- A lifting arm's travel is limited by a rod that slides through a small swivelling guide. This part carries the guide on the side of the machine's head.
- Datum: the guide's pivot axis, horizontal, where it crosses the outer face of the head's side plate.
- Side plate: upright, 6 thick. Its front edge is 61 from the axis, and it is flat from 78 onwards.
- Guide: a 24.9 journal, made 1.2 longer than this part is thick. The rod runs 16 inside the plate's outer face.
- Load: 19 kN, up or down along the rod, when the stop holds the unpressurised arm.
- The guide turns a few degrees during each lift.
- Dusty hall, painted machine; 60 needed yearly.

Because the rod runs 16 mm to one side of the part, the journal tries to tip in its hole, and that sets the thickness. At 25 mm the tipping moment is 19,000 x 28.5 = 541 N m. The pressure at the hole's edge is then 30 MPa from the direct load plus 6 x 541,500 / (25 x 25²) = 208 from tipping, 238 MPa together. S355 stands that.

The plate is 122 long and 72 high. It laps the side plate to 98 mm from the axis, so about 20 mm lies on flat metal for welding. Two 6 mm holes lie near the side plate's edge; bending there is 19,000 x 61 / 17,500 = 66 MPa.

The part is flat, so its outline is laser cut. All three holes are drilled, the 25 mm one in a jig, as a laser can't cut a sound 6 mm hole through plate 25 mm thick. No bush is fitted, since the guide turns slowly and only a few degrees. The 25 mm hole is masked for painting: the journal has 0.1 mm of play, and a coat of 0.08 mm would narrow the hole by 0.16 mm.

The part in CadQuery (millimetres):

```python
"""Stop bracket."""

import cadquery as cq

GUIDE_JOURNAL = 25
BRACKET_T = 25

result = (
    cq.Workplane("XY")
    .moveTo(37, 8)
    .rect(122, 72)
    .extrude(BRACKET_T)
    .edges("|Z and <X").fillet(5)
    .edges("|Z and >X").fillet(3)
    .cut(cq.Workplane("XY").circle(GUIDE_JOURNAL / 2).extrude(BRACKET_T))
    .cut(cq.Workplane("XY").pushPoints([(62, -14), (62, 30)]).circle(6 / 2).extrude(BRACKET_T))
)
```
